On a small tracked vehicle, a square guide tube for the track's idler runs above the track beam. This part carries the tube near one of its ends.

1. Datum: the beam's flat top, on its centreline. The flat is 98 mm wide and the beam is mild steel.
2. The tube, also mild steel, is 40 mm square with 6 mm outside corner radii. It runs along the beam, and its underside lies 50 mm above the datum.
3. Loads from the tube: 4 kN down, 2 kN up, and 2 kN sideways at the tube's axis, 70 mm above the datum.
4. It lives in mud and flying stones, and is never taken off.
5. 80 are needed a year.

The part fills a fixed 50 mm gap and is never removed, so I weld it, and S235 suits both neighbours. It is a flat plate, 10 mm thick, laser-cut and set across the beam, where its width resists the side load.

The top is 26 mm wide. The tube's corners leave a flat of 40 - 2 x 6 = 28 mm, so the whole edge bears and the welds do not run into the radii. The foot spreads to 70 mm, inside the beam's 98 mm flat.

The narrow top decides the strength. The side load acts 20 mm above it: 2,000 x 20 / (10 x 26² / 6) = 35 MPa. The 4 kN down adds 4,000 / 260 = 15 MPa. Together that is about 50 MPa, far below the 235 MPa yield. Straight sloping sides need no fold and leave no pocket for mud.

The model, in CadQuery:

```python
"""Sleeve stand, drawn lying flat: y = 0 is the foot on the beam's top, y points up, x across the beam and z along it."""

import cadquery as cq

CROSS = 50
LUG_T = 10

result = (
    cq.Workplane("XY")
    .polyline([(-35, 0), (35, 0), (13, CROSS), (-13, CROSS)])
    .close()
    .extrude(LUG_T)
)
```
